- Guides a spring-loaded pin that locks two folding legs of a fire monitor, and holds the spring.
- Datum: top face of the wing, z up. The wing is 18 thick, tapped M16×1 right through; the legs' heels swing just below it. From 7.2 beside the hole's axis, the top curves up toward the trunk with a radius of 12.
- Pin: 11.11 diameter from z −35 to −4, then 8 to z 18, then 6 up to a 25 mm knob that rests on top of this piece at z 40. It must lift 18 and stop there.
- Spring: 10.5 outside, 1 mm wire, 14 coils. It pushes the pin down from its step at z −4, with 10 N down and 23 N lifted.
- Load: a 100 N knock at a leg's tip, 440 out, puts 1.6 kN on the pin 27 from the pivot. About half reaches this piece.
- Wet and dirty; 600 a year.

One turned piece can be guide, spring housing and stop. A bore of 11.3 runs up to a roof at z 36. The pin slides in it, and the spring sits above the pin's step in 40 mm of room, 22 when lifted. The 14 coils close at about 14, so the spring never goes solid.

The roof has a 6.2 hole that passes the 6 mm neck but not the 8 mm part. That shoulder starts at z 18 and meets the roof after exactly 18 of lift.

The M16×1 thread is 17.5 long, so it ends 0.5 short of the wing's underside and can't rub the heels. With the pin down, 13.5 mm of bore guides it: 800 N / (11.1 × 13.5) is about 5 MPa on average.

The head is 19 across, with two flats at 17 for a spanner. On the wing's plain top it can't sit flat: at its rim, 9.5 from the axis, the wing's curve has already risen 12 − √(12² − 2.3²) = 0.2 mm. A smaller head wouldn't help, as the curve starts inside the thread. So I ask the wing's designer for a spot face 20 across at z 0, round the tapped hole; the head sits in it with 0.5 to spare all round. I choose 304 because water will stand in it.

CAD program (build123d, mm):

```python
"""Lock barrel."""

from build123d import *

SIDES = (-1, 1)
ABOVE = (Align.CENTER, Align.CENTER, Align.MIN)
COARSE = {2.5: 0.45, 3: 0.5, 4: 0.7, 5: 0.8, 6: 1, 8: 1.25, 10: 1.5, 12: 1.75}
FLATS_AF, FLATS_L = 17, 10  # for a spanner
LOCK_R = 9.5  # needs a spot face 20 across in the wing
LOCK_H = 40
LOCK_THREAD_R = 8
LOCK_THREAD_L = 17.5
LOCK_PITCH = 1
LOCK_BORE_R = 5.65
LOCK_ROOF = 36
LOCK_FLATS_Z = 3


def outline(*corners, plane=Plane.XY):
    """A face through corners (u, v); (u, v, c) is chamfered, (u, v, 0, r) rounded."""
    with BuildSketch() as sketch:
        with BuildLine():
            Polyline(list(dict.fromkeys(c[:2] for c in corners)), close=True)
        make_face()
        for u, v, *edge in corners:
            if edge:
                corner = sketch.vertices().sort_by_distance((u, v, 0))[0]
                chamfer(corner, edge[0]) if edge[0] else fillet(corner, edge[1])
    face = sketch.face()
    return plane * (face if face.normal_at().Z > 0 else -face)


def half_section(*corners):
    """The half section (radius, z) of a round piece."""
    return outline(*corners, plane=Plane.XZ)


def stud(d, root, tip, pitch=None):
    """Corners of a male thread with its relief, from the shoulder at root to the tip."""
    pitch, way = pitch or COARSE[d], 1 if tip > root else -1
    core, relief = d / 2 - 0.7 * pitch, root + way * 1.6 * pitch
    return [(core, root), (core, relief), (d / 2, relief), (d / 2, tip, 0.7 * pitch)]


def spanner_flats(af, start, length=FLATS_L):
    with Locations(*[(0, s * af, start) for s in SIDES]):
        Box(2 * af, af, length, align=ABOVE, mode=Mode.SUBTRACT)


with BuildPart() as part:
    revolve(half_section((LOCK_BORE_R, -LOCK_THREAD_L), *stud(2 * LOCK_THREAD_R, 0, -LOCK_THREAD_L, LOCK_PITCH)[::-1], (LOCK_R, 0), (LOCK_R, LOCK_H, 0.8),
                         (3.1, LOCK_H), (3.1, LOCK_ROOF), (LOCK_BORE_R, LOCK_ROOF)), Axis.Z)
    spanner_flats(FLATS_AF, LOCK_FLATS_Z)

result = part.part
```
